Frame and wiring of a four-wheel classroom robot car in one flat part, 10,000 a year, carrying 0.3 kg; from the point midway between the wheels (x lengthwise, y across), M3-tapped drive blocks hang at x = ±36.4 and ±44.4, y = ±28, tyres begin at y = ±52.5, length may reach 235 mm, and fitting a wheel pushes 120 N sideways 14 mm below. It takes an Uno-format controller (holes from its corner at 13.97/2.54, 15.24/50.8, 66.04/7.62, 66.04/35.56), at least 40 free M2 or M3 fixings, and four motor plugs of 7.3 x 5.2 mm rising from below. Soldered on top are a driver (two rows of eight pins, 15.24 apart), a step-down module (pin pairs at the corners of 10.6 x 18.8), a six-pin header, all at 2.54 pitch, five two-pole 2.5 mm sockets, one three-pole 2 mm socket, two capacitors at 2.5 mm and a switch with three 1.2 x 0.6 legs at 4.7 mm.

Since the wiring needs a circuit board anyway, the board itself is the frame: FR4, 1.6 mm thick, etched, drilled and routed. Fitting a wheel bends it with 120 N x 14.8 mm = 1.8 N m. A 30 mm strip less two screw holes then sees about 175 MPa, half of what FR4 bears; at 1.0 mm thick it would break.

The outline is 210 x 100 mm, which leaves 2.5 mm to each tyre. The nose corners have a 30 mm radius and the tail corners 4 mm. Eight 3.2 mm holes meet the drive blocks.

Modules, sockets and switch form a band across the middle, so the controller fits behind it with its corner at (95, 42.9). Two 9 mm holes at x = -8.3 let the motor plugs through beside the motor sockets. The rest of the area holds 12 free M3 holes, 36 free M2 holes and a slot in the nose. Lead holes are 1 mm, 0.75 mm for the three-pole socket's thinner pins, 0.8 mm for the capacitors and 1.6 mm for the switch.

The part in FreeCAD (millimetres):

```python
"""Chassis board."""

import FreeCAD as App
import Part
from FreeCAD import Vector

WHEELBASE = 122
DRIVE_Y = 40  # mid-plane of the gearboxes
CORNERS = {"front left": (-1, -1), "front right": (-1, 1), "rear left": (1, -1), "rear right": (1, 1)}
CASE_W = 19
MOUNT_X = 20.6
BLOCK_T = 5
DECK_SCREW_PITCH = 8
BOARD_NOSE, BOARD_TAIL, BOARD_W, BOARD_T, NOSE_R, TAIL_R = -111.5, 98.5, 100, 1.6, 30, 4
M3_HOLE, M2_HOLE, LEAD_HOLE = 3.2, 2.2, 1
BLOCK_X, BLOCK_Y = WHEELBASE / 2 - MOUNT_X, DRIVE_Y - CASE_W / 2 - BLOCK_T / 2
DECK_SCREWS = [(sx * BLOCK_X + side * DECK_SCREW_PITCH / 2, sy * BLOCK_Y) for sx, sy in CORNERS.values() for side in (-1, 1)]
UNO_CORNER = (95, 42.9)
UNO_HOLES = [(UNO_CORNER[0] - x, UNO_CORNER[1] - y) for x, y in ((13.97, 2.54), (15.24, 50.8), (66.04, 7.62), (66.04, 35.56))]  # Arduino Uno


def grid(xs, ys):
    return [(x, y) for x in xs for y in ys]


M3_HOLES = (DECK_SCREWS + UNO_HOLES + grid([94.5], (-46, 46)) + grid([-82.3], (-45.5, 45.5)) + grid([-97], (-39.3, 39.3))
            + grid([-101.5], (-7, 7)) + grid([89.5], (0.3, 14.6)) + grid([62.5], (-24.2, -39.2)))
M2_HOLES = (grid([-105.2], (-18.6, -9.8, 9.8, 18.6)) + grid((-91.4, -71.4, -48.3, -28.3), (-18.7, -0.7, 18.7)) + grid((-53.3, -21.3), (-13.5, 13.5))
            + grid((-54.2, -36.2, -16.2), (-43.9, -23.9, 23.9, 43.9)) + grid((54.5, 92.2), (-2.2, 17.8)))
NOSE_SLOT_X, NOSE_SLOT_L, NOSE_SLOT_W = -108.1, 15.2, 3.2
CABLE_HOLES, CABLE_HOLE_D = grid([-8.3], (-5.5, 5.5)), 9  # a motor plug passes beside the other motor's leads
PITCH = 2.54
DRIVER_AT = (8.4, 8.3)
DRIVER_ROWS = 6 * PITCH
STEP_DOWN_AT = (9.3, -14.6)
STEP_DOWN_CORNERS = (5.3, 9.4)
HEADER_AT, SPARE_POWER_AT = (0.1, 27.3), (14.9, 27.7)
SPARE_LAMP_AT, SPARE_LAMP_PITCH = (22.4, -13.2), 3.8
XH_PITCH = 2.5
MOTOR_SOCKETS = {"front left": (-6.8, -24.5), "rear left": (-6.8, -15.5), "rear right": (-6.8, 14.5), "front right": (-6.8, 23.5)}
SUPPLY_AT, OUTLET_AT = (21.9, -27.7), (21.9, 28.7)
PH_POLES = 3
PH_PITCH = 2
PH_HOLE = 0.75
CAPACITORS = {"motor rail": (0.4, -31.1), "5 V rail": (22.5, -7)}
CAPACITOR_PITCH = 2.5
CAPACITOR_HOLE = 0.8
SWITCH_AT = (0.4, -41.5)
SWITCH_PITCH = 4.7
SWITCH_HOLE = 1.6


def row(count, pitch=PITCH):
    return [(k - (count - 1) / 2) * pitch for k in range(count)]


def shifted(at, points):
    return [(at[0] + x, at[1] + y) for x, y in points]


DRIVER_PINS = grid(row(2, DRIVER_ROWS), row(8)[::-1])
STEP_DOWN_STRIPS = grid(row(2, 2 * STEP_DOWN_CORNERS[0]), row(2, 2 * STEP_DOWN_CORNERS[1]))
STEP_DOWN_PINS = [pin for at in STEP_DOWN_STRIPS for pin in shifted(at, grid(row(2), [0]))]
HEADER_PINS = shifted(HEADER_AT, grid([0], row(6)[::-1]))
MODULE_PINS = shifted(DRIVER_AT, DRIVER_PINS) + shifted(STEP_DOWN_AT, STEP_DOWN_PINS)
SOCKET_PINS = ([pin for at in MOTOR_SOCKETS.values() for pin in shifted(at, grid(row(2, XH_PITCH), [0]))]
               + shifted(SUPPLY_AT, grid([0], row(2, XH_PITCH))))
OUTLET_PINS = shifted(OUTLET_AT, grid([0], row(PH_POLES, PH_PITCH)))
SPARE_POWER_PINS = shifted(SPARE_POWER_AT, grid(row(2), row(3)))
SPARE_LAMP_PINS = shifted(SPARE_LAMP_AT, grid(row(2, SPARE_LAMP_PITCH), [0]))
CAPACITOR_PINS = [pin for at in CAPACITORS.values() for pin in shifted(at, grid(row(2, CAPACITOR_PITCH), [0]))]
SWITCH_PINS = shifted(SWITCH_AT, grid([0], row(3, SWITCH_PITCH)))


def upright_edges(shape, x):
    """The edges along z that stand at x."""
    return [e for e in shape.Edges if abs(e.CenterOfMass.x - x) < 1e-4 and abs(e.CenterOfMass.z - BOARD_T / 2) < 1e-4]


def slot(x, length, width):
    """A round-ended slot along y, centred on (x, 0)."""
    r = width / 2
    h = length / 2 - r
    a, b, c, d = Vector(x + r, -h, 0), Vector(x + r, h, 0), Vector(x - r, h, 0), Vector(x - r, -h, 0)
    outline = Part.Wire([
        Part.LineSegment(a, b).toShape(),
        Part.Arc(b, Vector(x, length / 2, 0), c).toShape(),
        Part.LineSegment(c, d).toShape(),
        Part.Arc(d, Vector(x, -length / 2, 0), a).toShape(),
    ])
    return Part.Face(outline).extrude(Vector(0, 0, BOARD_T))


board = Part.makeBox(BOARD_TAIL - BOARD_NOSE, BOARD_W, BOARD_T, Vector(BOARD_NOSE, -BOARD_W / 2, 0))
board = board.makeFillet(TAIL_R, upright_edges(board, BOARD_TAIL))
board = board.makeFillet(NOSE_R, upright_edges(board, BOARD_NOSE))

cutters = [slot(NOSE_SLOT_X, NOSE_SLOT_L, NOSE_SLOT_W)]
for holes, diameter in ((M3_HOLES, M3_HOLE), (M2_HOLES, M2_HOLE), (CABLE_HOLES, CABLE_HOLE_D), (SWITCH_PINS, SWITCH_HOLE), (CAPACITOR_PINS, CAPACITOR_HOLE),
                        (MODULE_PINS + HEADER_PINS + SOCKET_PINS + SPARE_POWER_PINS + SPARE_LAMP_PINS, LEAD_HOLE), (OUTLET_PINS, PH_HOLE)):
    for x, y in holes:
        cutters.append(Part.makeCylinder(diameter / 2, BOARD_T, Vector(x, y, 0)))

result = board.cut(cutters)
Part.show(result)
```
